Please design the short tube that carries a hand valve on the side of a vacuum pipe and leads gas between the two. Distances run outward from the pipe's axis.

The pipe is 304 stainless. Its wall lies between 54.15 and 57.15 mm and has a 9.6 mm hole for the tube. Inside, stay out of the clear bore of 90 mm diameter. The valve's stub, in 316L, starts at 80.8 mm. It is 9.53 mm outside and 7.6 mm inside.

The tube alone holds up the valve. A person may push with 100 N in any direction on the handle's tip, 149 mm out and 57.8 mm above the tube's axis, or on the port's face, 161 mm out on that axis.

The passage must pass at least what a 3 mm bore would. Both joints must hold 1e-8 mbar, with no gap open to the vacuum. Gases are nitrogen and helium at 0 to 65 °C. Quantity: 300 a year.

Bending decides the wall. The worst push on the handle acts 111 mm from the tube's root, at the weld inside the pipe. With the stub's 7.6 mm bore all along, the root would see 11,100 / 50.6 = 219 MPa, and 316L yields at about 220 MPa. A 6.2 mm bore brings it down to 11,100 / 69.8 = 159 MPa and still passes far more than a 3 mm bore.

So I take 3/8 inch 316L tube of 0.065 inch wall, faced on the lathe to 28.8 mm. At the valve end the last 4 mm is bored to 7.6 mm, so both sides of the butt weld have one wall and melt alike. This thin end is nearer the load, 92.5 mm from it, and sees 9,250 / 50.6 = 183 MPa. That is 0.83 of yield, so the tube must be bought with a certified 220 MPa.

The other end stands about 2 mm inside the pipe wall. A fillet weld fits round it there, on the vacuum side, well outside the clear bore.

CAD program (CadQuery, mm):

```python
"""Inner tube. Z runs outward from its end inside the pipe, which lies 52 mm from the pipe's axis."""

import cadquery as cq
from math import radians, tan

VALVE_X = 103
TUBE_D, TUBE_BORE = 9.53, 7.6
HEAVY_BORE = 6.2  # 0.065 inch wall, for the tube that carries the valve
WELD_END = 4  # both sides of each butt weld are bored to the same wall this deep
TUBE_ROOT_X = 52
STUB_END = 22.2
INNER_L = VALVE_X - STUB_END - TUBE_ROOT_X


def drill_point(d):
    return d / 2 / tan(radians(59))


def drilled(top, d, depth):
    """A blind hole, down from the height top, that ends in a 118 degree point."""
    outline = [(0, top), (d / 2, top), (d / 2, top - depth), (0, top - depth - drill_point(d))]
    return cq.Workplane("XZ").polyline(outline).close().revolve(360, (0, 0, 0), (0, 1, 0))


tube = (
    cq.Workplane("XY")
    .circle(TUBE_D / 2)
    .circle(HEAVY_BORE / 2)
    .extrude(INNER_L)
    .cut(drilled(INNER_L, TUBE_BORE, WELD_END))
)

result = tube
```
